This is the upright back wall of an urn's control space. It is welded to a stainless base panel. Take x from the urn's centre line and z from the base panel's top. It carries an M32 cord gland at (-51, 36), a breaker with an M10 neck at (-60, 100), and a water valve inside with its G1/4 port at (56, 50) and M4 screws 16 mm above and below. A hood's flanges lie on its outer face and are screwed on from behind with M4 at (±81, 14). They leave it open to view within x = ±77 and below z = 113.

Room is x = ±91.8 and z = 130. A post within x = ±25.4 stands 11 mm inside the outer face. The cord may be pulled backward with 156 N. Warm air must get out and splashes stay out. 1,500 a year.

The cord's pull decides the shape. At 36 mm above the weld, 156 N makes 5,600 N·mm. A flat sheet 180 mm wide would see 128 MPa even if its whole width shared the load. So both sides are folded forward by about 30 mm. The flange nearer the gland takes some 78% of the moment, at 24 MPa.

The panel is 1.21 mm stainless 304, punched, folded and welded to the base. It is 180 mm wide and 129.5 mm high, inside the room given.

Three louvres, each 60 mm wide, rise 5 mm outward and open downward, so warm air leaves and splashes run past. The hood's screws go into tapped collars drawn inward, which leaves the outer face flat for the flanges.

The model, in CadQuery:

```python
"""Rear panel. Its side flanges brace it against a pull on the cord"""

import cadquery as cq

T, THIN = 1.21, 0.91  # 18 and 20 gauge stainless, bent at one thickness
SCREW_HOLE, COLLAR_H = 4.5, 1.3  # M4 screws go into drawn and tapped collars
TANK_D = 350
DECK_Y = TANK_D / 2 + 2
HOOD_H = 131
PANEL_X = 91
REAR_Y = DECK_Y - THIN
REAR_SCREWS, REAR_FLANGE = [(-81, 14), (81, 14)], 30
DIP = (56, 138)
VALVE_Z, VALVE_EARS, GLAND, BREAKER = 50, 16, (-51, 36), (-60, 100)
VALVE_SCREWS = [(DIP[0], VALVE_Z + side * VALVE_EARS) for side in (-1, 1)]
REAR_LOUVRE, REAR_LOUVRES = (60, 14, 5), [(0, z) for z in (60, 82, 104)]


def rods(d, length, places):
    """Rods that run inward from the panel's outer face at each place (x, z)."""
    face = cq.Workplane("XZ", origin=(0, REAR_Y, 0))
    return face.pushPoints(places).circle(d / 2).extrude(length)


def louvre(size):
    """A solid louvre that rises from the panel's outer face and opens downward."""
    length, width, high = size
    wedge = (
        cq.Workplane("YZ", origin=(0, REAR_Y, 0))
        .polyline([(0, -width / 2), (0, width / 2), (high, -width / 2)])
        .close()
        .extrude(length, both=True)
    )
    ends = (
        cq.Workplane("XY", origin=(0, REAR_Y, 0))
        .polyline([(-length / 2, 0), (length / 2, 0), (length / 2 - high, high), (high - length / 2, high)])
        .close()
        .extrude(width, both=True)
    )
    return wedge.intersect(ends)


x, y, top = PANEL_X - 1 - T / 2, REAR_Y - T / 2, HOOD_H - 1.5

# The bent sheet
base = cq.Workplane("XY", origin=(0, y - REAR_FLANGE, 0))
inside = (
    base.box(2 * x - T, REAR_FLANGE - T / 2, top, centered=(True, False, False))
    .edges("|Z and >Y")
    .fillet(T)
)
part = (
    base.box(2 * x + T, REAR_FLANGE + T / 2, top, centered=(True, False, False))
    .edges("|Z and >Y")
    .fillet(2 * T)
    .cut(inside)
)

for d, places in ((32.5, [GLAND]), (10.3, [BREAKER]), (14, [(DIP[0], VALVE_Z)]), (SCREW_HOLE, VALVE_SCREWS)):
    part = part.cut(rods(d, T, places))

# M4 collars
part = part.union(rods(4 + T, T + COLLAR_H, REAR_SCREWS))
part = part.cut(rods(4, T + COLLAR_H, REAR_SCREWS))

wedge = louvre(REAR_LOUVRE)
for u, z in REAR_LOUVRES:
    part = part.union(wedge.translate((u, 0, z))).cut(wedge.translate((u, -T, z)))

result = part
```
